- The wrist of a robot tilts between two cheeks. One side is driven and fixes it lengthwise; this part is the pivot on the other side.
- Datum: the wrist's side face, outward positive.
- Wrist: a bore of 38 mm, 6 mm deep, and four M3 threads, 6 mm deep, on a 44 mm circle.
- Cheek: a 50 x 65 x 7 ball bearing, already pressed in, from 3 to 10 mm. The wrist is in place between the cheeks before this part goes in from outside.
- The wrist's length may differ slightly from the cheek's, and the bearing must not be loaded endwise.
- A 5 mm motor lead runs through the middle, held by a grommet for a 28 mm hole.
- Radial load up to 500 N, tilting ±115°.
- 300 a year.

Since the driven side already holds the wrist lengthwise, this pivot must carry radial load only. I make the journal 49.99 mm, so it slides in the bearing's inner ring, and 11 mm long, so that the 54 mm lip at its end stays 1 mm clear of the ring.

A pilot of 37.96 mm, 4 mm long, centres it in the wrist. Pilot and journal must share one axis, which turning from 6061 bar gives. At 500 N over 50 by 7 mm the journal sees under 2 MPa, so steel would add only weight.

Four M3 screws go through its full 14 mm, with their heads on the outer face, where a key reaches them once the wrist is in place. The 28 mm bore takes the grommet, and its edges are chamfered by 1 mm for the lead.

The part in FreeCAD (millimetres):

```python
"""Idle stub."""

import FreeCAD as App
import Part
from FreeCAD import Vector
from math import cos, dist, radians, sin

PLAY, CAM_PLAY = 0.04, 0.01  # off the pilot's diameter, and off the journal's
LEAD = 0.5  # lead-in chamfer, and the break on a cut edge that a hand meets
CLEAR = {3: 3.4, 4: 4.5, 5: 5.5, 6: 6.6, 8: 9}
BEARING_6810 = (50, 65, 7)
IDLE_Y = 38
IDLE_SEAT_Y = 41
STUB_BORE, STUB_PILOT, STUB_LIP, STUB_PCD, STUB_FLOAT = 28, 38, 3, 44, 1


def polar(r, angle):
    return r * cos(radians(angle)), r * sin(radians(angle))


def ring(z, circle, count, start=0):
    return [Vector(*polar(circle / 2, start + 360 * k / count), z) for k in range(count)]


def broken(profile):
    """A profile's points; a corner given as (r, z, c) is chamfered by c."""
    points = []
    for k, (r, z, *c) in enumerate(profile):
        for other in (profile[k - 1], profile[(k + 1) % len(profile)]) if c else ():
            f = c[0] / dist((r, z), other[:2])
            points.append((r + (other[0] - r) * f, z + (other[1] - z) * f))
        points += [] if c else [(r, z)]
    return points


def turned(profile):
    points = [Vector(r, 0, z) for r, z in broken(profile)]
    section = Part.Face(Part.makePolygon(points + points[:1]))
    return section.revolve(Vector(0, 0, 0), Vector(0, 0, 1), 360)


IDLE_TOP = IDLE_SEAT_Y + BEARING_6810[2]
STUB_L, STUB_JOURNAL = IDLE_TOP - IDLE_Y + STUB_FLOAT + STUB_LIP, BEARING_6810[0] - CAM_PLAY
STUB_PROFILE = [(STUB_BORE / 2, -4, 1), ((STUB_PILOT - PLAY) / 2, -4, LEAD), ((STUB_PILOT - PLAY) / 2, 0), (STUB_JOURNAL / 2, 0, LEAD), (STUB_JOURNAL / 2, STUB_L - STUB_LIP),
                (BEARING_6810[0] / 2 + 2, STUB_L - STUB_LIP), (BEARING_6810[0] / 2 + 2, STUB_L, LEAD), (STUB_BORE / 2, STUB_L, 1)]
STUB_HOLES = [Part.makeCylinder(CLEAR[3] / 2, STUB_L + 2, spot) for spot in ring(-1, STUB_PCD, 4, 45)]

result = turned(STUB_PROFILE).cut(STUB_HOLES)
Part.show(result)
```
